- A spacer that holds two flat pieces 20 mm apart in an aircraft's centre frame.
- Eight carry the battery tray, with 5.2 kg of packs, above the upper plate. Four carry the autopilot above a circuit board.
- Datum: the post's axis and its lower face.
- Each end takes an M3 screw on the axis. Most are 8 mm long and pass a 2 mm plate. Those under the circuit board are 14 mm long and pass 9 mm.
- The nearest plug socket on the board starts 8 mm from the axis.
- Two of the posts on the board each have a battery lead beside them. It is 8 mm thick, has no fuse, and its centre passes 7 mm from the axis.
- Greatest load: about 100 N along the post, when a hard landing presses the packs down at 15 g.
- Outdoors, with vibration.
- 2,400 a year.

With 100 N to carry, the M3 thread sets the size, not the load. A 5 mm round bar leaves 1 mm of metal around the screw. That ring is 12.6 mm² and sees about 8 MPa. It also stays 5.5 mm clear of the plug socket.

The battery leads are the tight spot: each clears its post by only 0.5 mm. Vibration can rub a lead through on the metal, and no fuse would stop the short circuit. Each lead therefore needs a chafe sleeve where it passes the post, before the aircraft flies.

I turn the posts from 6061 bar, since 2,400 short round pieces a year suit a bar-fed lathe. The length of 20 mm is faced at both ends, because it sets the gap.

Each end has 7 mm of thread and 2 mm more of drilled hole for the tap. The screws enter by 6 mm or 5 mm, so none reaches the end of its thread. The two holes leave 2 mm of solid metal between their full diameters, and about 0.5 mm between the points that an ordinary drill leaves, so they don't meet. Both ends are alike, so a post can't go in upside down.

The part in build123d (millimetres):

```python
"""Tray post."""

from build123d import *

TAP_DRILL = {2.5: 2.05, 3: 2.5, 4: 3.3}
TAP_DEPTH, TAP_SPARE = 7, 2
POST_D = 5
TRAY_POST_L = 20
BASE = (Align.CENTER, Align.CENTER, Align.MIN)
HANG = (Align.CENTER, Align.CENTER, Align.MAX)


def bore(places, d, depth):
    """Round holes that start at each place and run along its -z."""
    with Locations(*places):
        Cylinder(d / 2, depth, align=HANG, mode=Mode.SUBTRACT)


def tapped(places, d, depth=TAP_DEPTH):
    bore(places, d, depth)
    bore(places, TAP_DRILL[d], depth + TAP_SPARE)


length = TRAY_POST_L

with BuildPart() as piece:
    Cylinder(POST_D / 2, length, align=BASE)
    tapped([Pos(0, 0, length), Rot(180, 0, 0)], 3)

result = piece.part
```
